- A pair of these holds a ring choke on the earthed steel back of a mains stabiliser, one from each side. Two chokes per unit make 4,800 a year.
- Choke: about 0.5 kg, 73 across and 41 high, wound with braided litz at mains voltage. Its eye is 19.5 across.
- Datum: the back's face and the eye's axis. The choke's mid-height lies 23.5 from the back.
- One M5 x 55 screw with a washer 11 across passes through both parts and the eye into a nut in the back.
- The screw's load must not crush the litz, and the screw is earthed, so it must be insulated from the winding.
- Both sides use the same part.
- The choke runs hot at 125 A; flame-retardant.

The screw has to be tight while the soft litz stays uncrushed. So each cheek is a flange with a sleeve half as long as the choke is high, 20.5. The two sleeves meet in the eye and take the screw's load on 130 mm² at their ends, and the flanges keep the choke in place. The washer lies on the front flange and is narrower than the sleeve's bore of 13.5, so the middle of that flange also carries the screw's load out to the sleeve, on π x 11 x 3 = 104 mm² in shear round the washer's edge. The usual 5.5 N·m for an M5 screw would put about 5.5 / (0.2 x 0.005) = 5,500 N on it, or 53 MPa, too much for the hot plastic. So the screw must be tightened to only 1.5 N·m: that gives 1,500 N, or 14 MPa, and is still 300 times the choke's weight.

It is moulded in flame-retardant PA6-GF30, which insulates and stays stiff when hot. One mould serves both sides.

The sleeve is 19.5 across at its root and fills the eye, so it also centres the choke. Its wall, 3 thick at the root and 2.5 at the end through draft, stands between the winding and the earthed screw.

The flange is 50 across and 3 thick, which puts the choke's mid-height at 3 + 20.5 = 23.5. The plastic is fed in the middle of the flange and leaves no weld line. Drilling the 5.5 hole for the screw then removes the sprue.

The model, in build123d:

```python
"""Choke cheek. An insulating flange whose sleeve lines half of the choke's eye; the sleeves of a pair meet and take the screw's load."""

import math
from build123d import *

WOUND_ID = 19.5
WOUND_H = 41
CHEEK_D, CHEEK_T = 50, 3
CLEARANCE = {3: 3.4, 4: 4.5, 5: 5.5, 6: 6.6, 10: 11}
MOULD_R = 0.8  # inside corners of the mouldings
UP = (Align.CENTER, Align.CENTER, Align.MIN)


def inside_corners(part):
    """Every edge at which two faces meet in a hollow corner."""
    def hollow(edge):
        (normal, along), *others = sides[edge]
        return any(other.cross(normal).dot(along) > math.sin(math.radians(10)) for other, _ in others)

    sides = {}
    for face in part.faces():
        for edge in face.edges():
            sides.setdefault(edge, []).append((face.normal_at(edge @ 0.5), edge % 0.5))
    return part.edges().filter_by(hollow)


def roots(part, z):
    """The inside corners where walls, ribs and bosses stand on a face at z."""
    return inside_corners(part).filter_by_position(Axis.Z, z - 0.01, z + 0.01)


eye, height = WOUND_ID / 2, WOUND_H / 2
taper = height * math.tan(math.radians(0.7))
with BuildPart() as cheek:
    with BuildSketch():
        Circle(CHEEK_D / 2)
    extrude(amount=CHEEK_T, taper=1)
    with Locations((0, 0, CHEEK_T)):
        Cone(eye, eye - taper, height, align=UP)
        Cone(eye - CHEEK_T, eye - CHEEK_T + taper, height, align=UP, mode=Mode.SUBTRACT)
    fillet(roots(cheek.part, CHEEK_T), MOULD_R)
    Hole(CLEARANCE[5] / 2)

result = cheek.part
```
